Inside a female power connector, this piece joins one 20 A core to the blade that is pushed in. The blade is 6 x 2 mm, with a tip that tapers to 0.6 mm, and it reaches up to 12.5 mm past the contact's front end. The core has 3.31 mm² of stranded copper, 2.4 mm across, and its axis lies 3.25 mm to one side of the blade's centre. Measured from the contact's front end, the insulating chamber is 5.6 mm high and 23.5 mm long. At the front it reaches 6.6 mm from the core's axis on the blade's side and 0.1 mm on the other. On the side away from the blade it widens by 2.3 mm at 11.9 mm. On the blade's side it narrows by 3.7 mm at 15.8 mm. Three contacts together should release their blades at 15 to 60 N. The shop can't solder. The yearly need is 600,000.

One strip has to be spring, conductor and terminal, so I take 1 mm brass C260, three-quarter hard and nickel-plated, folded in a progressive die.

A U-shaped fold carries two arms, 4 mm wide. Their gap of 1.4 mm is spread by 0.3 mm a side. I estimate 14 N an arm, since the fold gives as well. At a friction of 0.3 that holds a blade with 2 x 14 x 0.3 = 8.4 N, or 25 N for three, to be tested. The lips flare at 25 degrees to take in the blade. A 1.8 mm radius at each arm's root eases the stress there.

The fold lies 12 to 15.5 mm from the front, between the chamber's two steps, which take push and pull. It is 2.4 mm wide inside, so a long blade's tip can pass into it. Behind a 2 mm neck, a 5 mm barrel is crimped on the copper.

The model, in FreeCAD:

```python
"""Contact."""

from math import cos, pi, radians, sin, sqrt

import FreeCAD as App
import Part
from FreeCAD import Vector

WIRE_D = 2.4
BARREL_L = 5
CRIMP_D = 1.9  # the strands, pressed solid and by 14% more
STRIP_T, BEND_R = 1, WIRE_D / 2
ARM_X0 = 2
ARM_X1 = 6
ROOT_R = 1.8
ARM_L, ARM_LEAN, LIP_L, LIP_FLARE = 8.3, 3.6, 1.5, 25  # the blade spreads a throat of 1.4, at 14 N an arm and 275 MPa
KNEE_Z, BOX_Z0, BOX_Z1, NECK_L = 9.9, 12, 15.5, 2


def polar(r, a):
    return r * cos(radians(a)), r * sin(radians(a))


def line(p, q):
    return Part.LineSegment(p, q).toShape()


def arc(p, q, r):
    return Part.Arc(p, q, r).toShape()


def wing_length(wall):
    """Each crimp wing closes over a quarter of the conductor."""
    return pi * (WIRE_D + wall) / 4


def trough(z, wall, leg=None):
    """A U round the conductor, open toward +X. With no leg given, its wings are crimped in to a seam."""
    ri, ro = WIRE_D / 2, WIRE_D / 2 + wall

    def at(x, y):
        return Vector(x, y, z)

    if leg:
        return Part.Wire([
            line(at(leg, ro), at(0, ro)),
            arc(at(0, ro), at(-ro, 0), at(0, -ro)),
            line(at(0, -ro), at(leg, -ro)),
            line(at(leg, -ro), at(leg, -ri)),
            line(at(leg, -ri), at(0, -ri)),
            arc(at(0, -ri), at(-ri, 0), at(0, ri)),
            line(at(0, ri), at(leg, ri)),
            line(at(leg, ri), at(leg, ro)),
        ])
    return Part.Wire([
        arc(at(*polar(ro, 1)), at(*polar(ro, 45)), at(0, ro)),
        arc(at(0, ro), at(-ro, 0), at(0, -ro)),
        arc(at(0, -ro), at(*polar(ro, -45)), at(*polar(ro, -1))),
        line(at(*polar(ro, -1)), at(*polar(ri, -1))),
        arc(at(*polar(ri, -1)), at(*polar(ri, -45)), at(0, -ri)),
        arc(at(0, -ri), at(-ri, 0), at(0, ri)),
        arc(at(0, ri), at(*polar(ri, 45)), at(*polar(ri, 1))),
        line(at(*polar(ri, 1)), at(*polar(ro, 1))),
    ])


def barrel(z, wall, crimped):
    """The crimp's section: open as it leaves the die, or the same metal pressed shut on the conductor."""
    if not crimped:
        return Part.Face(trough(z, wall, wing_length(wall)))
    # without the seam where the wings meet
    radii = (sqrt(CRIMP_D**2 / 4 + wall * (WIRE_D + wall)), CRIMP_D / 2)
    rings = [Part.Wire(Part.Circle(Vector(0, 0, z), Vector(0, 0, 1), r).toShape()) for r in radii]
    return Part.makeFace(rings, "Part::FaceMakerBullseye")


def bend(corner, a0, a1, side):
    """Start, middle and end of a bend in the arm, on the face that lies `side` off its centre line."""
    mid = (a0 + a1) / 2
    r = (BEND_R + STRIP_T / 2) * (1 if a1 > a0 else -1)
    y, z = polar(r / cos(radians((a1 - a0) / 2)), mid)
    centre = Vector(ARM_X0, corner[0] + y, corner[1] + z)
    return [centre + Vector(0, *polar(side - r, a)) for a in (a0, mid, a1)]


crimped = True

knee = (BEND_R + STRIP_T / 2, KNEE_Z)
throat = (knee[0] - ARM_L * sin(radians(ARM_LEAN)), knee[1] - ARM_L * cos(radians(ARM_LEAN)))
lip = (throat[0] + LIP_L * sin(radians(LIP_FLARE)), throat[1] - LIP_L * cos(radians(LIP_FLARE)))
wing = wing_length(STRIP_T)

# the fold that carries the arms
fold = Part.Face(trough(BOX_Z0, STRIP_T, ARM_X1)).extrude(Vector(0, 0, BOX_Z1 - BOX_Z0))

neck = Part.makeLoft(
    [
        trough(BOX_Z1, STRIP_T, wing),
        trough(BOX_Z1 + NECK_L, STRIP_T, None if crimped else wing),
    ],
    True,
    True,
)
crimp = barrel(BOX_Z1 + NECK_L, STRIP_T, crimped).extrude(Vector(0, 0, BARREL_L))

# two spring arms with a flared mouth
half = STRIP_T / 2
knee_out, knee_in = (bend(knee, 0, -ARM_LEAN, side) for side in (half, -half))
throat_out, throat_in = (bend(throat, -ARM_LEAN, LIP_FLARE, side) for side in (half, -half))
tip_y, tip_z = polar(half, LIP_FLARE)
root_out = Vector(ARM_X0, knee[0] + half, BOX_Z0)
root_in = Vector(ARM_X0, knee[0] - half, BOX_Z0)
lip_out = Vector(ARM_X0, lip[0] + tip_y, lip[1] + tip_z)
lip_in = Vector(ARM_X0, lip[0] - tip_y, lip[1] - tip_z)
profile = Part.Wire([
    line(root_out, knee_out[0]),
    arc(*knee_out),
    line(knee_out[2], throat_out[0]),
    arc(*throat_out),
    line(throat_out[2], lip_out),
    line(lip_out, lip_in),
    line(lip_in, throat_in[2]),
    arc(*reversed(throat_in)),
    line(throat_in[0], knee_in[2]),
    arc(*reversed(knee_in)),
    line(knee_in[0], root_in),
    line(root_in, root_out),
])
arm = Part.Face(profile).extrude(Vector(ARM_X1 - ARM_X0, 0, 0))

contact = fold.multiFuse([neck, crimp, arm, arm.mirror(Vector(0, 0, 0), Vector(0, 1, 0))]).removeSplitter()
roots = [
    e
    for e in contact.Edges
    if abs(e.CenterOfMass.x - ARM_X0) < 0.1 and abs(e.CenterOfMass.z - BOX_Z0) < 0.1
]
contact = contact.makeFillet(ROOT_R, roots)

result = contact
Part.show(result)
```
